- One of the bars that keep a gripper's finger parallel as it opens and shuts; it swings 46°.
- Datum: the pivot on the palm. The finger's pivot is parallel to it, 57.27 mm away.
- Palm: 29 mm thick at this pivot, closed in the middle, with a bush of 5 mm bore and 5 mm length in each side face.
- Finger: 13 mm thick, with a bush for a 5 mm pin right through.
- A torsion spring of 0.8 mm wire beside the finger needs a hold for one leg, which points along the link, 3.1 mm off its centre line and 3.4 mm off its middle plane.
- Load: up to 300 N on the finger. With that at the fingertip's end, the link is pulled with about 1,030 N.
- Pivots must not tilt sideways. Splashes.
- 6,000 a year.

No pin can cross the palm, so the link has to straddle it and carry a short pin on each side. That makes a wide fork at one end, 39 mm over all with a 29.4 mm gap, and a narrow one at the finger, 22 mm with a 13.4 mm gap. Both leave 0.2 mm of play a side. A solid bridge 13 mm long joins them and keeps the pivots parallel.

It is milled from 6061 bar: the side outline is a plain 11 mm wide slot shape, and the forks are cut from the edge. Pins are pressed into 4.98 mm holes here and turn in the neighbours' bushes.

Beside the finger's pin two cheeks of 4.3 by 6 mm remain, and 1,030 N pulls them with 20 MPa. The wide fork's arms are loaded harder: each takes 515 N about 5 mm beside its middle, which can bend it with 2.6 N m. At its cross holes, bending and pull make about 95 MPa. Beside the palm's pin, where only 6 mm of the arm's width remain, they make up to about 130 MPa. 6061-T6 yields at about 275 MPa, so it still carries that well.

A 1.2 mm hole in the bridge takes the spring's leg. Two 2.5 mm cross holes go through the wide fork's arms.

The part in CadQuery (millimetres):

```python
"""Inner link."""

import math
import cadquery as cq

PRESS = 0.02
PALM_T = 14.5
CRANK_L = 32
OUTER_L = 47.5
INNER_L = math.hypot(CRANK_L, OUTER_L)
PIVOT_D = 5
LINK_R = 5.5
LINK_T = 13
SIDE_PLAY = 0.2
INNER_T, INNER_NECK_T, INNER_BRIDGE, INNER_HOLES, INNER_HOLE_D = 39, 22, (31, 44), (18.5, 27), 2.5
SPRING_LEG = 3.1
SPRING_Y = 4.7
SPRING_RISE = 1.3


def outline(*corners, depth):
    """A polygon on XZ, extruded both ways; a third number rounds that corner."""
    body = cq.Workplane("XZ").polyline([corner[:2] for corner in corners]).close().extrude(depth, both=True)
    for x, z, radius in (corner for corner in corners if len(corner) == 3):
        body = body.edges("|Y").edges(cq.selectors.NearestToPointSelector((x, 0, z))).fillet(radius)
    return body


def inner_link_plan():
    """Seen edge on: a wide fork straddles the palm, and a narrow one takes the finger."""
    (near, far), start, end = INNER_BRIDGE, -LINK_R - 1, INNER_L + LINK_R + 1  # runs past the round ends
    half = [(near, PALM_T + SIDE_PLAY, 3), (start, PALM_T + SIDE_PLAY), (start, INNER_T / 2), (near + 2, INNER_T / 2, 5), (far - 1, INNER_NECK_T / 2, 5),
            (end, INNER_NECK_T / 2), (end, LINK_T / 2 + SIDE_PLAY), (far, LINK_T / 2 + SIDE_PLAY, 2.6)]
    return outline(*half, *[(x, -z, *rest) for x, z, *rest in reversed(half)], depth=LINK_R + 1)


link = (
    cq.Workplane("XY")
    .center(INNER_L / 2, 0)
    .slot2D(INNER_L + 2 * LINK_R, 2 * LINK_R)
    .extrude(INNER_T / 2, both=True)
    .intersect(inner_link_plan())
)
link = (
    link.copyWorkplane(cq.Workplane("XY", origin=(0, 0, INNER_T / 2)))
    .pushPoints([(0, 0), (INNER_L, 0)])
    .hole(PIVOT_D - PRESS)
    .pushPoints([(x, 0) for x in INNER_HOLES])
    .hole(INNER_HOLE_D)
)
spring_hole = (  # takes the spring's leg
    cq.Workplane("YZ", origin=(INNER_BRIDGE[1], SPRING_LEG, SPRING_Y - SPRING_RISE))
    .circle(0.6)
    .extrude(-5)
)

result = link.cut(spring_hole)
```
